Closing the underside of a small outdoor servo, this cover meets a metal case of 40.2 × 20 mm with R1.2 corners at 4 mm above the base. All positions are from the middle of the base. The case has a recess of 37.4 × 17.2 mm that reaches up to 4.7. A circuit board 1 mm thick and 15.1 mm wide, which runs from x -17.65 to 15.2 and is notched to R2.9 round each corner screw, lies against the top of that recess, and a 3 mm foam pad of 27 × 12.5 mm presses it there from below. Four Ø1.7 screws at x ±17.6, y ±7.45 clamp the cover with about 150 N each; their heads, Ø3.2 × 1.41 on 0.2 mm washers, may not stand below the base. A sealing ring of 0.7 mm cord lies in the joint, and a rubber grommet 8 mm wide sits at the +x end. The yearly need is 20,000.

I mould it in PA6-GF30, parted at the rim, with 0.6° of draft on the outside.

The screw heads decide the outer shape. Both ends are relieved to 1.5 mm above the base, and the heads sit in Ø3.5 pockets with their seats at 2.9. With washer and head they end at 1.29, safely above the base. 1.1 mm of material stays under each head, and about 0.6 mm where the sealing groove crosses its edge.

A groove 0.85 wide and 0.52 deep takes the sealing ring and squeezes its cord by a quarter. Inside it a spigot rises to 4.65 and enters the case recess with 0.05 mm a side, which centres the cover. It is interrupted at the corners for the screws and over 8 mm for the grommet.

The floor lies at 1.5 mm. That leaves 2.2 mm under the board, so the 3 mm pad is squeezed by 0.8. Four small ledges at x ±9 stop 0.05 mm below the board and catch it if the pad gives way.

CAD program (CadQuery, mm):

```python
"""Bottom cover."""

import math
import cadquery as cq

CASE_L, CASE_W, CASE_R = 40.2, 20, 1.2
MID_LOW_Z = 4
DRAFT = 0.6
SLIP = 0.05  # play a side of a spigot in its seat
LEAD_IN = 0.3
CORNER_X, CORNER_Y, CORNER_BOSS_R = 17.6, 7.45, 1.8  # long screws
MID_WALL = 1.4
CHANNEL_D = 2.6
REBATE_INSET, REBATE_DEPTH, REBATE_R = 0.4, 0.52, 1.5  # the seal's groove: inset of its outer wall, depth, outer corner radius
REGISTER_DEPTH = 0.7  # takes the spigot of the bottom cover
NOTCH_W = 6.4
RELIEF_Z, BELLY_L, BELLY_CHAMFER = 1.5, 31.8, 1.4
GLAND_INSET, GLAND_R = 1.25, 0.8  # inner wall of the seal's groove
SPIGOT_INSET, SPIGOT_T = MID_WALL + SLIP, 0.8
FLOOR_Z, END_FLOOR_Z, WELL_L, FLOOR_R = 1.5, 2.8, 28, 0.4
HEAD_POCKET_D, LONG_SEAT_Z, HEAD_BOSS_R = 3.5, 2.9, 2.7
LEDGE_X, LEDGE_L, LEDGE_W = 9, 3, 1.2
TAPPING = dict(d=1.7, pilot=1.35, clear=1.9, head_d=3.2, head_h=1.41)  # thread-forming, for plastics
GROMMET_LIP = 0.8
BOARD_T = 1
BOARD_TOP_Z = MID_LOW_Z + REGISTER_DEPTH
BOARD_Z = BOARD_TOP_Z - BOARD_T
CORNERS = [(i * CORNER_X, j * CORNER_Y) for i in (-1, 1) for j in (-1, 1)]


def levels(origin_z):
    """Sketch planes by their height above the base, for a piece whose origin lies at origin_z."""
    return lambda z: cq.Workplane("XY", origin=(0, 0, z - origin_z))


def rounded_rect(length, width, radius):
    return cq.Sketch().rect(length, width).vertices().fillet(radius)


def footprint(inset=0.0, radius=CASE_R):
    return rounded_rect(CASE_L - 2 * inset, CASE_W - 2 * inset, radius)


def discs(plane, places, d):
    return plane.pushPoints(places).circle(d / 2)


def corner_blocks(plane):
    """The plan of the four gaps in the spigot round the screws, which run out past the walls."""
    places = [(x + math.copysign(CORNER_BOSS_R, x), y + math.copysign(CORNER_BOSS_R, y)) for x, y in CORNERS]
    block = rounded_rect(4 * CORNER_BOSS_R, 4 * CORNER_BOSS_R, CORNER_BOSS_R)
    return plane.pushPoints(places).placeSketch(block)


at = levels(0)
top_z = BOARD_TOP_Z - SLIP

room = (
    at(top_z)
    .placeSketch(footprint(SPIGOT_INSET + SPIGOT_T, GLAND_R))
    .extrude(FLOOR_Z - top_z, taper=1)
    .faces("<Z")
    .edges()
    .fillet(FLOOR_R)
)
end_x = (WELL_L + CASE_W) / 2
room = room.cut(at(END_FLOOR_Z).pushPoints([(-end_x, 0), (end_x, 0)]).rect(CASE_W, CASE_W).extrude(-END_FLOOR_Z))
room = room.cut(discs(at(top_z), CORNERS, 2 * HEAD_BOSS_R).extrude(-top_z, taper=-1))
ledges = (  # ledges under the board
    at(BOARD_Z - SLIP)
    .rarray(2 * LEDGE_X, CASE_W - 2 * (SPIGOT_INSET + SPIGOT_T), 2, 2)
    .placeSketch(rounded_rect(LEDGE_L, 2 * LEDGE_W, 0.4))
    .extrude(-BOARD_Z, taper=-1)
)
room = room.cut(ledges)

cover = at(MID_LOW_Z).placeSketch(footprint()).extrude(-MID_LOW_Z, taper=DRAFT)

# both ends are relieved for the screw heads
half = [(BELLY_L / 2 - RELIEF_Z, 0), (BELLY_L / 2, RELIEF_Z), (CASE_L, RELIEF_Z), (CASE_L, MID_LOW_Z)]
profile = half + [(-x, z) for x, z in half[::-1]]
cover = cover.intersect(cq.Workplane("XZ").polyline(profile).close().extrude(CASE_W, both=True))
cover = cover.faces("<Z").edges("|X").chamfer(BELLY_CHAMFER)

# groove for the lower seal
groove = (
    at(MID_LOW_Z)
    .placeSketch(footprint(REBATE_INSET, REBATE_R))
    .extrude(-REBATE_DEPTH)
    .cut(at(MID_LOW_Z).placeSketch(footprint(GLAND_INSET, GLAND_R)).extrude(-REBATE_DEPTH))
)
cover = cover.cut(groove)

# spigot in the middle case
spigot = at(MID_LOW_Z).placeSketch(footprint(SPIGOT_INSET, CHANNEL_D / 2)).extrude(top_z - MID_LOW_Z)
cover = cover.union(spigot).faces(">Z").edges().chamfer(LEAD_IN)

# it leaves room for the screws and the grommet
cover = cover.cut(corner_blocks(at(MID_LOW_Z)).extrude(top_z - MID_LOW_Z))
cover = cover.cut(
    at(MID_LOW_Z)
    .center(CASE_L / 2, 0)
    .rect(CASE_W / 2, NOTCH_W + 2 * GROMMET_LIP)
    .extrude(top_z - MID_LOW_Z)
)

cover = cover.cut(room)
for d, depth in ((HEAD_POCKET_D, LONG_SEAT_Z), (TAPPING["clear"], top_z)):
    cover = cover.cut(discs(at(0), CORNERS, d).extrude(depth))

result = cover
```
